- Joins two battery cells in series and brings the voltage of their junction to a circuit board.
- Current: 20 A from cell to cell, with up to 1 W of heat allowed; under 0.1 A to the board.
- Cells: ends flush, centres 19.3 mm apart. One end is a plus cap 10 mm across, the other a flat can bottom. The cap stands 0.4 mm proud of the can's rim, which is minus; a glued-on insulating ring, 0.25 mm thick, 17.4 mm across and with an 11 mm hole, keeps the strap off that rim and must be in place before welding. Neither cell may be heated with a soldering iron.
- Measured from the first cell's centre, it lies in a plastic window from 6.7 mm before to 26.0 mm beyond, with a sill 4.2 mm below. The window is open upwards.
- Board: top face 13.9 mm above the cells' axes, edge 1 mm inboard of the cell ends. The solder land is level with the first cell.
- Four a pack, 800,000 a year, so the price of the metal counts.

At this number the metal decides the price, so the strap is nickel-plated steel instead of pure nickel. A section of 0.3 x 8 mm gives 0.14 µΩ·m x 19.3 mm / 2.4 mm² = 1.1 mΩ, or 0.45 W at 20 A, well inside the 1 W.

A progressive die cuts and bends it from plated strip. The body is 32.3 mm long and leaves 0.2 mm to the window at each end and at the sill. Its corners have a 1.5 mm radius.

Spot welds heat the cells least. Over each cell a slit, 7 x 0.8 mm, separates the two welds. Without it much of the welding current would run through the strap alone.

The tail only senses and balances, so 3 mm of width is plenty. It rises from the first cell and folds inwards with a 0.5 mm inside radius, and 4 mm of it lies on the board for soldering.

The model, in CadQuery:

```python
"""Bridge strap."""

import cadquery as cq

CELL_Z = 12.1
PITCH = 19.3
BOARD_Z = 24.4
BOARD_T = 1.6
BOARD_TOP = BOARD_Z + BOARD_T
STRAP_T, STRAP_W, STRAP_R, SENSE_W, STRAP_LAP, SLIT = 0.3, 8, 0.5, 3, 5, (7, 0.8)
STRAP_END = 6.5
STRAP_CORNER = 1.5

cells = 2
tail = SENSE_W

rise, far, half = BOARD_TOP - CELL_Z, (cells - 1) * PITCH + STRAP_END, STRAP_W / 2

plate = (
    cq.Workplane("XZ")
    .moveTo((far - STRAP_END) / 2, 0)
    .rect(far + STRAP_END, STRAP_W)
    .extrude(STRAP_T)
    .edges("|Y")
    .fillet(STRAP_CORNER)
)

# the tail rises from the plate and bends over the board
bent_tail = (
    cq.Workplane("YZ")
    .moveTo(0, half - 1)
    .lineTo(0, rise - STRAP_R)
    .tangentArcPoint((STRAP_R, STRAP_R))
    .lineTo(STRAP_LAP, rise)
    .lineTo(STRAP_LAP, rise + STRAP_T)
    .lineTo(STRAP_R, rise + STRAP_T)
    .tangentArcPoint((-STRAP_R - STRAP_T, -STRAP_R - STRAP_T))
    .lineTo(-STRAP_T, half - 1)
    .close()
    .extrude(tail / 2, both=True)
)

# slits between the weld spots
slits = (
    cq.Workplane("XZ")
    .pushPoints([(k * PITCH, 0) for k in range(cells)])
    .slot2D(*SLIT)
    .extrude(STRAP_T)
)

result = (
    plate.union(bent_tail)
    .edges("|Y")
    .edges(cq.selectors.BoxSelector((-tail / 2 - 0.1, -1, half - 0.1), (tail / 2 + 0.1, 1, half + 0.1)))
    .fillet(STRAP_R)
    .cut(slits)
)
```
